- Covers the back and flanks of a toy car's body; 100,000 a year; must take a 1 m drop.
- Datum: body middle at the seam, x to the nose, z up. The styled skin is 56 mm half wide and 39 high at x = 15, and 21.5 by 21.5 at x = -84.
- Lower shell: meets it at z = 0 with a lip 1.5 high, 1.0 inside the skin. Holes for 2.6 x 8 screws at (-85, ±23.5), seat z = 0, and (-56, ±21), seat z = 13.
- Rear neck: a sphere of radius 21 turns about (-88, 0, 0).
- Two lamps, 18 across and 26 long, half above the seam; faces at (-64, ±43), toed out 15°. Each has an ear at its rear, 1.5 thick, 6 high and 3.5 proud toward the car's middle, and a 5 mm LED behind it.
- Nose shell: edge through (-15, ±11), (15, ±23), (26, ±29), (29, ±41), (30, ±50); overlaps this one by 3.2.
- Deck panel: outline through (-76, ±15), (-45, ±31), (-17, ±42), (23, ±43), (22.5, ±29), (5, ±21.5), (-18, ±12.5); sunk 0.8, pegs of 1.6 at (-66, 0) and (4, ±33).
- Gear case: round top of radius 11 about z = 11.5, to be held down at x = -70.7.

The shell has to close on many neighbours at once and survive a drop, so it is one ABS moulding with a 1.9 mm wall, parted at the seam. Its flanks lean in by 1.5° to leave the mould.

At the seam a rebate takes the lower shell's lip and leaves 0.9 mm of wall outside it at the seam, and 0.7 at the rebate's top, which keeps the halves flush. Under the deck panel the wall is 1.1 mm, because the panel is sunk 0.8.

Four 5.4 mm bosses with 2.2 mm pilots meet the screws. Two stand beside the neck and end at the seam. Two hang from the roof to z = 13. The pilots of these two end at z = 20.5, which is 1.3 mm past the screws' tips and leaves 2 mm of plastic below the deck panel; run up to z = 22.5, they would leave under 0.5 mm.

A collar 49 mm across surrounds the neck, with 0.3 mm of play round the turning sphere. A 1.3 mm rib under the roof is hollowed to fit over the gear case with 0.15 mm to spare, so the case cannot lift. Half-round seats hold the lamps, and ribs behind them carry the LEDs.

The model, in CadQuery:

```python
"""Upper shell. The back and flanks; its front edge runs on under the nose shell."""

import cadquery as cq
from math import atan, cos, degrees, hypot, pi, radians, sin, tan

NECK_X = 88  # centre of each neck's ball, from the middle of the body
NECK_TILT = 25  # the neck axes point outward and up, so that the body rises as it rolls over
DRAFT = 1
PILOT_D = 2.2
BOSS_D = 5.4
PEG_D, PEG_PLAY = 1.6, 0.1
BODY_WALL = 1.9
BODY_ROWS = ((-84, 21.5, 21.5, 22), (-76, 29, 26.5, 25), (-60, 38, 28, 26.5), (-35, 48, 31.5, 29.5), (-10, 54.5, 36, 32.5),
             (15, 56, 39, 32.5), (40, 51, 37.5, 30.5), (62, 39, 32, 27.5), (75, 28, 26.5, 25.5), (84, 19, 20.5, 21))
BODY_FULLNESS = 2.1
COLLAR_R, COLLAR_X = 24.5, 77
HOOD_R = 21
HOOD_PLAY = 0.3
LIP_W, LIP_H, LIP_PLAY = 0.9, 1.5, 0.1
LAP = 3.2  # the nose shell lies on the upper shell by this much
NOSE_PLAN = ((-15, 11), (15, 23), (26, 29), (29, 41), (32, 64), (110, 64))
DECK_PLAN = ((-76, 15), (-45, 31), (-17, 42), (23, 43), (22.5, 29), (5, 21.5), (-18, 12.5))
DECK_SINK = 0.8
DECK_PEGS = ((-66, 0), (4, 33), (4, -33))
PANEL_GAP = 0.4
COLLAR_SCREW = (-85, 23.5)
COLLAR_BOSS_H = 13
BODY_SCREW, BODY_SCREW_Z = (-56, 21), 13
LAMP_FACE = (-64, 43)
LAMP_TOE = 15
LENS_D = 18
LENS_L = 26
LENS_EAR = (1.5, 3.5, 6)  # thick, proud, high
RIB = 1.3
NECK_GEAR_X = -17.5  # the back of its teeth
CASE_WALL = 1.4
BEVEL_MODULE = 1
BEVEL_Z = (16, 24)
PINION_CONE = degrees(atan(sin(radians(NECK_TILT)) / (BEVEL_Z[1] / BEVEL_Z[0] + cos(radians(NECK_TILT)))))
CONES = (PINION_CONE, NECK_TILT - PINION_CONE)
CONE_HEIGHTS = [BEVEL_MODULE * z / 2 / tan(radians(c)) for z, c in zip(BEVEL_Z, CONES)]
LINE_Y = (CONE_HEIGHTS[1] + NECK_GEAR_X) * sin(radians(NECK_TILT))
SADDLE_X = 70.7
PINION_ROOM = 9.6


def both_sides(half):
    """A plan outline from its left half."""
    return [*half, *[(x, -y) for x, y in reversed(half) if y]]


def rectangle(x0, x1, y0, y1):
    return [(x0, y0), (x1, y0), (x1, y1), (x0, y1)]


def slab(plan, z0, z1, draft=DRAFT, corner=0.0, grow=0.0):
    """A plan outline raised from z0 to z1; it narrows by the draft on the way."""
    clockwise = sum(a[0] * b[1] - b[0] * a[1] for a, b in zip(plan, [*plan[1:], plan[0]])) < 0
    points = [cq.Vector(x, y, z0) for x, y in (plan[::-1] if clockwise else plan)]
    outline = cq.Wire.makePolygon(points, close=True)
    if corner:
        outline = outline.fillet2D(corner, outline.Vertices())
    if grow:
        outline = outline.offset2D(grow, "intersection")[0]
    rise = cq.Vector(0, 0, z1 - z0)
    if not draft:
        return cq.Workplane(obj=cq.Solid.extrudeLinear(outline, [], rise))
    top = outline.offset2D(-(z1 - z0) * tan(radians(draft)), "intersection")[0].translate(rise)
    return cq.Workplane(obj=cq.Solid.makeLoft([outline, top]))


def post(d, z0, z1, at, draft):
    """A round post, d across at z0; it widens by the draft toward z1."""
    return cq.Solid.makeCone(d / 2, d / 2 + (z1 - z0) * tan(radians(draft)), z1 - z0, cq.Vector(*at, z0), cq.Vector(0, 0, 1))


def drum(x0, x1, r, draft=DRAFT):
    """Half a drum along X that stands on the parting plane, with draft on its ends."""
    round_bar = cq.Workplane(cq.Plane((x0 - 1, 0, 0), (0, 0, -1), (1, 0, 0))).circle(r).extrude(x1 - x0 + 2)
    return round_bar.intersect(slab(rectangle(x0, x1, -r - 2, r + 2), 0, r + 1, draft))


def pilot(at, mouth, floor):
    return post(PILOT_D, mouth, floor, at, -0.55)


def section(x, half, high):
    """Half an oval across X, from 1 below the parting plane, that leans in by 1.5 degrees."""
    lean = (high + 1) * tan(radians(1.5))
    points = [cq.Vector(x, half, -1)]
    for k in range(1, 12):
        across, up = cos(k * pi / 12), sin(k * pi / 12)
        reach = (abs(across) ** BODY_FULLNESS + up ** BODY_FULLNESS) ** (-1 / BODY_FULLNESS)
        points.append(cq.Vector(x, (half - lean * up * reach) * across * reach, -1 + (high + 1) * up * reach))
    points.append(cq.Vector(x, -half, -1))
    ways = [cq.Vector(0, -lean, s * (high + 1)) * (pi / 12) for s in (1, -1)]
    arch = cq.Edge.makeSpline(points, tangents=ways, parameters=list(range(13)), scale=False)
    return cq.Wire.assembleEdges([arch, cq.Edge.makeLine(points[-1], points[0])])


def back(grow=0.0, stations=17):
    """A smooth half body through rows of (x, half width, height), grown outward by a layer."""
    rows = [(x, w, up) for x, w, up, _ in BODY_ROWS]
    rates = [[(v - u) / (b[0] - a[0]) for u, v in zip(a, b)] for a, b in zip(rows, rows[1:])]
    spans = [b[0] - a[0] for a, b in zip(rows, rows[1:])]
    slopes = [rates[0], *([(p * h + q * g) / (g + h) for p, q in zip(a, b)] for a, b, g, h in zip(rates, rates[1:], spans, spans[1:])), rates[-1]]
    sections = []
    for i in range(stations):
        x = rows[0][0] + (rows[-1][0] - rows[0][0]) * i / (stations - 1)
        k = max(j for j in range(len(spans)) if rows[j][0] <= x + 1e-9)
        t, h = (x - rows[k][0]) / spans[k], spans[k]
        ends = list(zip(rows[k], rows[k + 1], slopes[k], slopes[k + 1]))
        size = [(1 + 2 * t) * (1 - t) ** 2 * a + t * (1 - t) ** 2 * h * p + t * t * (3 - 2 * t) * b + t * t * (t - 1) * h * q for a, b, p, q in ends]
        layer = [grow * hypot(1, 6 * t * (1 - t) * (b - a) / h + (1 - t) * (1 - 3 * t) * p + t * (3 * t - 2) * q) for a, b, p, q in ends]
        sections.append(section(x, size[1] + layer[1], size[2] + layer[2]))
    return cq.Workplane(obj=cq.Solid.makeLoft(sections))


def zone(half_plan, corner, grow=0.0, draft=0.0):
    """The upright prism over a zone of a cover."""
    return slab(both_sides(half_plan), -2, 50, draft, corner, grow)


def collar(inset):
    profile = [(0, COLLAR_X - inset), (COLLAR_R + 0.3 - inset, COLLAR_X - inset), (COLLAR_R - inset, NECK_X - 0.8 - inset), (HOOD_R - 2 - inset, NECK_X - inset), (0, NECK_X - inset)]
    return cq.Workplane("XZ").polyline([(-s, -r) for r, s in profile]).close().revolve(360, (0, 0, 0), (1, 0, 0))


def seam_band(outer, inner, z0, z1):
    """A strip along the body's seam, between two depths into its wall."""
    def layer(depth):
        plan = back(-depth).faces("<Z").val().outerWire().translate(cq.Vector(0, 0, z0 + 1))
        return cq.Workplane(obj=cq.Solid.extrudeLinear(plan, [], cq.Vector(0, 0, z1 - z0)))

    return layer(outer).cut(layer(inner)).intersect(cq.Workplane().box(2 * (COLLAR_X - 2), 140, 10))


def lip_room():
    return seam_band(BODY_WALL - LIP_W - LIP_PLAY, BODY_WALL + 0.8, -1, LIP_H + 0.2)


def at_lamp(shape, side):
    """A shape put in a lamp's place; X points out of the lens."""
    x, y = LAMP_FACE
    return shape.rotate((0, 0, 0), (0, 0, 1), 180 - side * LAMP_TOE).translate((x, side * y, 0))


def lamp_ribs(side):
    """Behind each lens a rib that carries the LED, and a post for the lens's ear."""
    rear = -LENS_L - 0.1
    return [at_lamp(slab(rectangle(rear - RIB, rear, -side * 22, side * 13.5), 0, 40, -0.5), side),
            at_lamp(slab(rectangle(rear - 0.5, rear + LENS_EAR[0] + 1.4, side * (LENS_D / 2 + 0.6), side * 13.4), 0, 40, -0.5), side)]


def lamp_seat(side):
    r = LENS_D / 2 + 0.15
    return at_lamp(drum(-LENS_L - 0.1, 3, r).intersect(drum(-LENS_L - 3, 0.7, r + 1, draft=3.5)), side)


def lamp_notches(side):
    return [at_lamp(drum(-LENS_L - 4, -LENS_L + 1, 2.55), side),
            at_lamp(slab(rectangle(-LENS_L - 0.15, -LENS_L + LENS_EAR[0] + 0.15, side * 8, side * 15), -1, LENS_EAR[2] / 2 + 0.15, 0), side)]


def roof_saddle():
    """A rib under the roof, hollowed to fit over the gear case's round top."""
    x = -SADDLE_X
    rib = slab(rectangle(x - RIB / 2, x + RIB / 2, -11, 11), LINE_Y + 5, 40, -0.6)
    return rib.cut(drum(x - 3, x + 3, PINION_ROOM + CASE_WALL + 0.15).translate((0, 0, LINE_Y)))


def top_shell(outside, depth):
    """An outer skin with the rear collar, hollowed to a depth under the back, with its lamp seats and screw bosses."""
    collar_screws = [(COLLAR_SCREW[0], side * COLLAR_SCREW[1]) for side in (1, -1)]
    body_screws = [(BODY_SCREW[0], side * BODY_SCREW[1]) for side in (1, -1)]

    room = back(-depth).union(collar(BODY_WALL)).cut(roof_saddle())
    for at in body_screws:
        room = room.cut(post(BOSS_D, BODY_SCREW_Z, 40, at, 0.6))
    for at in collar_screws:
        room = room.cut(post(BOSS_D - 0.2, -2, 20, at, 0.6))
    for side in (1, -1):
        for rib in lamp_ribs(side):
            room = room.cut(rib)

    boss = [(0, -1), (BOSS_D / 2, -1), (BOSS_D / 2 - 0.2, COLLAR_BOSS_H - 1.4), (BOSS_D / 2 - 0.6, COLLAR_BOSS_H - 0.5), (1.2, COLLAR_BOSS_H), (0, COLLAR_BOSS_H)]
    shell = outside.union(collar(0))
    for at in collar_screws:
        shell = shell.union(cq.Workplane("XZ", origin=(*at, 0)).polyline(boss).close().revolve(360, (0, 0, 0), (0, 1, 0)))
    shell = shell.intersect(cq.Workplane().box(240, 140, 60, centered=(True, True, False)))
    shell = shell.cut(room)

    hood = cq.Workplane().sphere(HOOD_R + HOOD_PLAY).rotate((0, 0, 0), (0, 1, 0), 90).translate((-NECK_X, 0, 0))
    shell = shell.cut(hood)
    for side in (1, -1):
        for tool in (lamp_seat(side), *lamp_notches(side)):
            shell = shell.cut(tool)
    for at in collar_screws:
        shell = shell.cut(pilot(at, 0, COLLAR_BOSS_H - 2))
    for at in body_screws:
        shell = shell.cut(pilot(at, BODY_SCREW_Z, 20.5))  # these stop well below the sunk deck
    return shell


deck = zone(DECK_PLAN, 4, PANEL_GAP).cut(back(-DECK_SINK))
pegs = cq.Workplane(origin=(0, 0, 20)).pushPoints(DECK_PEGS).circle((PEG_D + PEG_PLAY) / 2).extrude(30)

result = (
    top_shell(back().cut(deck), BODY_WALL)
    .cut(zone(NOSE_PLAN, 4, -LAP, -DRAFT))
    .cut(lip_room())
    .cut(pegs)
)
```
